This piece closes a dust canister, holds its filter and hangs the cyclones. All heights are from the canister's rim, z = 0, on its axis.

- Canister: 59.8 inner radius at the rim. Slots 5 high, centred at z = -5.5, hold you at 0° and 180° after a 9° twist.
- Lid: 127 across, with its lower edge at z = 3.5. Its hooks catch two 2 mm steel pins at the same height and angles, which must reach in to radius 55.4. Its ribs press down to z = -1.5.
- Filter: foam, 109 × 10, to be squeezed by 1.5, with air rising through it.
- Seals: a rubber ring sits on your top edge, 59.3 to 60.8 in radius at z = 4.6, and wipes the lid's wall. A flat one, 1.5 thick and 104 inside, is glued under your step at z = -12 and wipes the canister's wall below the slots.
- Cyclones: a flat top of radius 45.8 at z = -18, with twelve 15 mm bores on radius 35.5 that need a central air outlet each. Holes 3 × 4.4 deep on radius 42.2 at 15°, 135° and 255° locate them. A 2.9 × 9.5 screw comes up the axis through a plate whose top is at z = -70.4.

The handle is in the lid: 1 kg hangs on you, 30 N with a jerk. Yearly need: 50,000.

The lid's pull should reach the canister without bending a wall. So each pin sits in a lug, 6 × 4.6, which itself runs in the canister's slot. With 15 N a side on the lug's flat, about 4 × 1.9 mm, the pressure is 2 MPa, easy for ABS. A slide on each side of the mould forms lug and pin hole together.

The rest is a stepped dish. A flange of 63.5 radius rests on the rim. The filter's ledge lies at z = -10, which gives the 1.5 squeeze under the lid's ribs, and six small ribs centre the foam. The 2 mm floor below leaves an air space under the filter.

Twelve pipes, 7.8 outside and 5.8 in the bore, reach 11 mm down into the cyclones, so that air has to turn before it leaves. Three pegs locate the pack. The central post is 7 mm at its tip and grows upward for draft; above the screw's pilot it is cored out, so that it doesn't sink.

CAD program (CadQuery, mm):

```python
"""Cone cover. Heights here are the brief's plus 288: the canister's rim is at CAN_TOP."""

import cadquery as cq

WALL = 2
DRAFT = 1
CORNER = WALL / 2  # radius of the inside corners between moulded walls
BIG_PILOT = 2.3
CAN_TOP = 288
CAP_R, CAP_LOW = 63.5, 291.5
BAYONET_Z = 282.5
COVER_TOP = 292.6
CONES = 12
CONE_ROWS = [(264, 35.5, 8.6), (244, 32.6, 5.4), (214, 31.9, 4)]  # height, radius of the centre, radius
PACK_TOP = 270
MESH_Z = 217.6


def spun(profile, rounded):
    """A profile of (radius, height) revolved about z, its edges of the rounded radii filleted to CORNER."""
    return (
        cq.Workplane("XZ")
        .polyline(profile)
        .close()
        .revolve(360, (0, 0, 0), (0, 1, 0))
        .edges("%CIRCLE")
        .filter(lambda e: any(abs(e.radius() - r) < 0.01 for r in rounded))
        .fillet(CORNER)
        .rotate((0, 0, 0), (0, 0, 1), 45)
    )


def level(z):
    return cq.Workplane("XY", origin=(0, 0, z))


def cover_room():
    return spun(
        [
            (0, PACK_TOP + WALL),
            (44, PACK_TOP + WALL),
            (44.2, 278),
            (57.5, 278),
            (57.8, CAN_TOP + 1),
            (59.2, CAN_TOP + 1.2),
            (59.3, COVER_TOP),
            (0, COVER_TOP),
        ],
        (44, 57.5),
    )


cover = spun(
    [
        (0, PACK_TOP),
        (46, PACK_TOP),
        (46.2, 276),
        (59.3, 276),
        (59.6, CAN_TOP),
        (CAP_R, CAN_TOP),
        (CAP_R, CAP_LOW - 0.3),
        (60.85, CAP_LOW - 0.3),
        (60.8, COVER_TOP),
        (0, COVER_TOP),
    ],
    (46.2,),
)

# lugs for the canister's slots; they hold the pins for the lid's hooks
lug = (
    cq.Workplane("YZ", origin=(58.5, 0, BAYONET_Z))
    .placeSketch(cq.Sketch().rect(6, 4.6).vertices().fillet(1))
    .extrude(61.7 - 58.5, taper=DRAFT)
)
cover = cover.union(lug).union(lug.rotate((0, 0, 0), (0, 0, 1), 180))
cover = cover.cut(cq.Workplane("YZ", origin=(0, 0, BAYONET_Z)).circle(1.95 / 2).extrude(63, both=True))

cover = cover.cut(cover_room())

# these centre the filter
for start in (45, 225):
    cover = cover.union(
        level(278)
        .polarArray((54.6 + 58.5) / 2, start, 90, 3)
        .rect(58.5 - 54.6, 1.2)
        .extrude(286 - 278, taper=DRAFT)
    )

# pipes, drawn downwards from the plate
pipe_radius = CONE_ROWS[0][1]
cover = cover.union(
    cq.Workplane("YX", origin=(0, 0, PACK_TOP))
    .polarArray(pipe_radius, 0, 360, CONES)
    .circle(7.8 / 2)
    .extrude(PACK_TOP - 259, taper=DRAFT)
)
cover = cover.cut(
    cq.Workplane("YX", origin=(0, 0, PACK_TOP + WALL))
    .polarArray(pipe_radius, 0, 360, CONES)
    .circle(5.8 / 2)
    .extrude(PACK_TOP + WALL - 259, taper=DRAFT)
)

# locating pins between the pipes
cover = cover.union(level(PACK_TOP).polarArray(42.2, 180 / CONES, 360, 3).circle(2.9 / 2).extrude(-3))

# tall boss in the middle, cored out from the plate's far face
root = PACK_TOP + WALL
core = MESH_Z + 8.5
cover = (
    cover.union(level(MESH_Z).circle(7 / 2).extrude(root - MESH_Z, taper=-DRAFT))
    .cut(level(core).circle(3.9 / 2).extrude(root - core, taper=-DRAFT))
    .cut(level(MESH_Z).circle(BIG_PILOT / 2).extrude(8.5))
)

result = cover
```
